This is the thumb-side half of a hollow toy hand; a wearer's hand, up to 85 mm wide, goes inside the pair. It meets the other half on the middle plane.

Datum: the wrist axis on the middle plane. Two finger feet, 13 wide, meet the front 68.2 ahead, at 14 and 42 out. Their pivots are 85.5 ahead and 5.5 up, and a screw enters each foot from behind at that height, 14.4 below the foot's top. A 25 N push acts 96 from a finger's pivot.

Two hubs with 10.4 bores turn on this shell: the wrist link's, 56.2 to 64 out, and the thumb's, 64 to 80 out, with its axis 50 ahead and 6 down. Curved slots in their inner faces, 8.1 to 12.7 in radius, limit 30° and 80° of travel. A keyed washer is screwed over each hub, 2.8 below its outer face.

A grip bar, 22 high, crosses 22 ahead and 13 down. Its halves clamp a 2.4 thick tab at their middle height, with an upright 3 mm screw 44.5 out. A top plate closes the hand 34 up. Its two upright 3 mm screws on this side are 3 and 47 ahead and 45 out, and its bosses end 27.5 up. Quantity: 100,000 a year.

The fingers set the strength. A finger pushed back against its stop gives 25 × (96 + 17.3) = 2,830 N mm at its foot, which tips on its upper edge, 14.4 above the screw, so the screw pulls with 197 N. I therefore make the front wall 3 mm thick, against 1.6 at the side, and run three ribs along its inside. The feet sit in pockets that keep them from twisting. The front leans by its draft, so these are 0.9 deep at the outer foot and 1.2 at the inner, and leave 2.1 and 1.8 of the wall behind them. A tongue and a recess at the middle plane lap with the other half, so both share a finger's load.

It is an ABS moulding. The front's pockets and the screw holes lie across the main pull, so the tool has two slides.

Each hub gets a 10 mm post, moulded on, with notches for the washer's keys. A curved block beside it, 8.4 to 12.4 in radius, runs in the hub's slot and ends the travel.

Inside, small tabs carry the grip and the plate. The palm side is open behind the fingers, so the wearer's hand can close round the bar.

The model, in build123d:

```python
"""Thumb side hand shell.

x runs back toward the elbow, z runs up, and the thumb is at -y. The wrist axis, the brief's datum, lies at x = 0, z = 100.
"Out" is a distance from the middle plane toward the thumb.
"""

from math import cos, radians, sin, tan
from build123d import *

SIDE = Plane.XZ
WALL = 1.6
DRAFT, FINE = 1, 0.6  # degrees: usual, and on seats and deep ribs
SHUT_OFF = 4  # degrees: an edge that runs along the pull leans so, since the halves of the mould shut on each other beside it
PILOT = 2.4
CLEAR = 3.4
BOSS = 6.4
KNUCKLE = (-85.5, 105.5)  # x, z
FINGER_PITCH = 28
FINGER_Y = [(k - 1.5) * FINGER_PITCH for k in range(4)]
LUG_W = 13
LUG_FOOT = 10
LUG_SEAT = -68.2
THUMB = (-50, 94)  # x, z
THUMB_IN = 64
THUMB_OUT = 80
HAND_OUT = 54
HAND_FRONT = -69
HAND_TOP = 134
HAND_PROFILE = [(HAND_FRONT, HAND_TOP), (8, HAND_TOP), (8, 123), (14, 114), (17, 104), (15, 88), (6, 79), (-4, 79), (-10, 73.5), (HAND_FRONT, 73.5)]
HAND_FRONT_WALL, BROW_Z, PALM_END = 3, 121.3, -58
HAND_LAPS = [(77, 84), (86, 93)]  # each half laps into the other's front wall, so that they share a finger's load
LUG_RIBS, LUG_RIB = (-9.5, -4.3, 4.3), (1.6, 3)  # heights over the knuckles' axis; thickness and depth
PLATE_SCREWS, PLATE_SEAT, TAB = [(-47, 45), (-3, 45)], 127.5, 2.4  # x, out
WRIST = (0, 100)
POST = 10
WASHER_SINK = 2.8
WASHER_KEY = (2.8, 2, 0.8)
GATE_ROOM = 0.8  # under the keys, for the stub of the gate that one of them carries
STOP_R, STOP_SPAN, STOP_H = (8.4, 12.4), 50, 2.8  # a curved block that ends the travel
LINK_IN, LINK_OUT = 56.2, 64
GRIP = (-22, 87)  # x, z
GRIP_SCREW = 44.5


def polar(r, angle, at=(0, 0)):
    return at[0] + r * cos(radians(angle)), at[1] + r * sin(radians(angle))


def outline(points):
    """A flat shape through corners (x, y), or (x, y, radius) where they are rounded."""
    with BuildSketch() as shape:
        Polygon(*[p[:2] for p in points], align=None)
        for p in points:
            if len(p) == 3:
                fillet(shape.vertices().sort_by_distance((p[0], p[1], 0))[0], p[2])
    return shape.sketch


def rect(x0, x1, y0, y1, r=0):
    return outline([(x, y, r) if r else (x, y) for x, y in ((x0, y0), (x1, y0), (x1, y1), (x0, y1))])


def discs(d, *places):
    with BuildSketch() as shape:
        with Locations(*(places or [(0, 0)])):
            Circle(d / 2)
    return shape.sketch


def arc_band(r0, r1, a0, a1, at=(0, 0)):
    with BuildSketch() as shape:
        with BuildLine():
            for r in (r0, r1):
                CenterArc(at, r, a0, a1 - a0)
            for a in (a0, a1):
                Line(polar(r0, a, at), polar(r1, a, at))
        make_face()
    return shape.sketch


def prism(shape, a, b, plane=Plane.XY, draft=DRAFT):
    """The shape at height a over the plane, run to height b; it narrows on the way by the draft."""
    solids = []
    for face in shape.faces():
        solid = Solid.extrude(face.translate((0, 0, a)), Vector(0, 0, b - a))
        if draft:
            flanks = [f for f in solid.faces() if abs(f.normal_at().Z) < 0.5]
            solid = solid.draft(flanks, Plane((0, 0, a), z_dir=(0, 0, b - a)), draft)
        solids.append(solid.transform_shape(plane.reverse_transform))
    return Part(solids) if len(solids) > 1 else solids[0]


def pad(shape, a, b, plane=Plane.XY, draft=DRAFT):
    add(prism(shape, a, b, plane, draft))


def pocket(shape, a, b, plane=Plane.XY, draft=DRAFT):
    add(prism(shape, a, b, plane, draft), mode=Mode.SUBTRACT)


def bore(d, places, a, b, plane=Plane.XY):
    """Holes that straight core pins form."""
    pocket(discs(d, *places), a, b, plane, 0)


def lean(run, draft=FINE):
    return run * tan(radians(draft))


def pivot_post(at, foot, face, angle):
    """A post for a hub whose outer face lies at face, with notches for the washer's keys and a stop block."""
    (x, z), end, (inside, width, height) = at, face - WASHER_SINK, WASHER_KEY
    pad(discs(POST, at), foot, end, SIDE, FINE)
    for way in (-1, 1):
        pocket(rect(x + way * (inside - 0.1), x + way * (POST / 2 + 1), z - width / 2 - 0.1, z + width / 2 + 0.1), end, end - height - GATE_ROOM, SIDE)
    pad(arc_band(*STOP_R, angle - STOP_SPAN / 2, angle + STOP_SPAN / 2, at), foot, foot + STOP_H, SIDE, FINE)


def hand_tabs():
    """x, out and middle height of the tabs that carry plate and grip."""
    return [*[(x, out, PLATE_SEAT - TAB / 2) for x, out in PLATE_SCREWS], (GRIP[0], GRIP_SCREW, GRIP[1])]


def lug_seat(y):
    return rect(y - LUG_W / 2 - 0.1, y + LUG_W / 2 + 0.1, KNUCKLE[1] - LUG_FOOT - 0.1, HAND_TOP - 11)


thumb = True

inner, front = HAND_OUT - WALL, HAND_FRONT + HAND_FRONT_WALL
with BuildPart() as shell:
    pad(outline(HAND_PROFILE), HAND_OUT, 0, SIDE, -FINE)
    chamfer(shell.faces().sort_by(Axis.Y)[0].edges().sort_by(Axis.Z)[0], 1.2)
    # Open on the palm side behind the fingers
    pocket(outline([(front, HAND_TOP - 0.6), (-75, HAND_TOP - 0.6), (-75, 140), (30, 140), (30, 60), (PALM_END, 60), (PALM_END, 75.7), (front, 75.7)]), inner, -1, SIDE, -FINE)
    pocket(outline([(PALM_END - lean(inner + 1, SHUT_OFF), 1), (PALM_END, -inner), (PALM_END + 1, -inner), (PALM_END + 1, 1)]), 70, 77, draft=0)
    pocket(outline([(-56, 110.5), (-16, 110.5), (-4, 123), (6, 123), (6, 127), (-6, 127), (-18, 114.5), (-56, 114.5)]), HAND_OUT, HAND_OUT - 0.7, SIDE, 40)
    pocket(outline([(-56, 123), (-22, 123), (-18, 127.5), (-56, 127.5)]), HAND_OUT, HAND_OUT - 0.7, SIDE, 40)
    pocket(outline([(-25.5, 118), (-21.8, 118), (-17.5, 123), (-13, 123), (-9, 127.5), (-17, 127.5)]), HAND_OUT, HAND_OUT - 0.7, SIDE, 40)
    pocket(outline([(-66.2, 76), (-65.1, 76), (-65.1, 104), (-59.8, 133), (-60.9, 133), (-66.2, 104)]), HAND_OUT, HAND_OUT - 0.4, SIDE, 30)
    pocket(outline([(HAND_FRONT - 1, WALL - inner), (HAND_FRONT + 3.2, -HAND_OUT - 1), (HAND_FRONT - 1, -HAND_OUT - 1)]), 70, BROW_Z, draft=0)
    tongue, recess = HAND_LAPS if thumb else HAND_LAPS[::-1]
    pad(rect(HAND_FRONT + 1, front - 0.6, *tongue), 1, -3, SIDE, FINE)
    pocket(rect(HAND_FRONT + 0.9, front + 1, recess[0] - 0.1, recess[1] + 0.1), 0, 3.2, SIDE, FINE)
    for z in [KNUCKLE[1] + dz for dz in LUG_RIBS]:  # ribs spread the load of a finger along the wall, and screen the screws' heads
        pad(rect(front - 1.5, front + LUG_RIB[1], z - LUG_RIB[0] / 2 - lean(inner), z + LUG_RIB[0] / 2 + lean(inner)), inner + 0.5, 0, SIDE, FINE)
    pad(outline([(-59, 84), (10, 84), (13, 104), (7.6, 120), (7.6, 130), (-59, 130)]), inner, inner - 0.7, SIDE, 50)  # stiffener
    pad(discs(28, WRIST), HAND_OUT - 1, LINK_IN, SIDE)
    pocket(discs(22, WRIST) - discs(BOSS, WRIST), inner - 1, LINK_IN - 2.6, SIDE, 10)
    pivot_post(WRIST, LINK_IN, LINK_OUT, 90)
    bore(PILOT, [WRIST], inner - 1, LINK_OUT, SIDE)
    for x, out, z in hand_tabs():
        half = TAB / 2 + lean(inner - out)
        pad(rect(x - 6, x + 6, z - half, z + half), inner, out - 5, SIDE, FINE)
        bore(CLEAR, [(x, -out)], z - 2, z + 2)
    for y in FINGER_Y[:2]:
        pocket(lug_seat(y), LUG_SEAT, HAND_FRONT - 1, Plane.YZ, 0)
        bore(CLEAR, [(y, KNUCKLE[1])], LUG_SEAT, front + 1, Plane.YZ)
    if thumb:
        pad(discs(28, THUMB), HAND_OUT - 1, THUMB_IN, SIDE)
        pocket(discs(24, THUMB), inner - 1, THUMB_IN - WALL, SIDE)
        pivot_post(THUMB, THUMB_IN, THUMB_OUT, 90)
        pocket(discs(5.6, THUMB), THUMB_IN - WALL, THUMB_IN + 2.4, SIDE)
        bore(PILOT, [THUMB], THUMB_IN, THUMB_OUT, SIDE)

result = shell.part
```
